This piece joins a rover's rear deck to a leg that stops it tipping backwards. Two are needed a year, one for each side.

Datum: the hip pin, y forward, z up. Everything uses 4.8 mm kit pins whose collars and 5.2 mm lips need 0.8 mm of depth at each face. Neighbours lie in planes 8 mm to either side.

- Deck, inner side: pins at y = 8 and 16, z = 0.
- Side beams: pins at y = 32, 40 and 48, z = 0.
- Leg, outer side: hangs from the hip pin and leans 6° from vertical, its foot end rearward. It has a hole every 8 mm along that line.

The leg must not swing. If the robot lands on one foot, the leg brings a moment of 0.5 N m about the hip. Students will pin and unpin it often, indoors.

One pin lets the leg swing, so the beam needs a second, further down the leg's line. At 8 mm it would carry 0.5 N m / 8 mm = 63 N; at 16 mm it carries 31 N. I take 16 mm.

The result is a seven-hole beam with an arm of two more holes, 96° below the long run. No straight or right-angled beam has that angle. For two pieces I print it in PA12 powder, which is tough enough for repeated snapping, and ream the holes to 4.85 mm. Recesses of 6.1 × 0.8 mm take collars and lips. The beam is 7.8 mm thick, to leave play in its 8 mm layer, and 7.4 mm wide.

Pockets 3.2 mm deep on both faces leave a 1.4 mm web between the holes. The long run's first pocket sees the whole 500 N mm, or about 12 MPa: low for this nylon.

The part in CadQuery (millimetres):

```python
"""Hip beam. Seven holes, and two more down along the rear leg, which a second pin locks

The origin lies on the hip pin, in the middle of the thickness. Here x is the brief's y (forward), y is its z (up), and z runs along the pins.
"""

import math
import cadquery as cq

PITCH = 8
BEAM_W, BEAM_T = 7.4, 7.8
HOLE_D, RECESS_D, RECESS_DEEP = 4.85, 6.1, 0.8  # a beam is 7.8 thick on the 8 mm lattice
POCKET_W, POCKET_DEEP = 5.8, 3.2
LEG_LEAN = 6


def polar(origin, radius, degrees):
    return origin[0] + radius * math.cos(math.radians(degrees)), origin[1] + radius * math.sin(math.radians(degrees))


def run(start, degrees, holes):
    return [tuple(round(v, 10) for v in polar(start, i * PITCH, degrees)) for i in range(holes)]


def bar(degrees, holes):
    """A round-ended bar from the origin."""
    length = (holes - 1) * PITCH
    return (
        cq.Workplane("XY")
        .center(length / 2, 0)
        .slot2D(length + BEAM_W, BEAM_W)
        .extrude(BEAM_T / 2, both=True)
        .rotate((0, 0, 0), (0, 0, 1), degrees)
    )


def trough(degrees, holes):
    """The upper pockets of a run, still joined across its holes."""
    length = (holes - 1) * PITCH
    return (
        cq.Workplane("XY", origin=(0, 0, BEAM_T / 2 - POCKET_DEEP))
        .center(length / 2, 0)
        .rect(length, POCKET_W)
        .extrude(POCKET_DEEP)
        .rotate((0, 0, 0), (0, 0, 1), degrees)
    )


runs = [(0, 7), (-90 - LEG_LEAN, 3)]
points = list(dict.fromkeys(p for r in runs for p in run((0, 0), *r)))

part = bar(*runs[0]).union(bar(*runs[1]))

# pockets between the holes, from both sides
bosses = cq.Workplane("XY").pushPoints(points).circle(BEAM_W / 2 - 0.02).extrude(BEAM_T)
pockets = trough(*runs[0]).union(trough(*runs[1])).cut(bosses)
part = part.cut(pockets).cut(pockets.mirror("XY"))

# reamed holes with a recess at both mouths for a pin's collar or lip
part = part.cut(cq.Workplane("XY").pushPoints(points).circle(HOLE_D / 2).extrude(BEAM_T / 2, both=True))
for side in (-1, 1):
    part = part.cut(
        cq.Workplane("XY", origin=(0, 0, side * BEAM_T / 2))
        .pushPoints(points)
        .circle(RECESS_D / 2)
        .extrude(-side * RECESS_DEEP)
    )

result = part
```
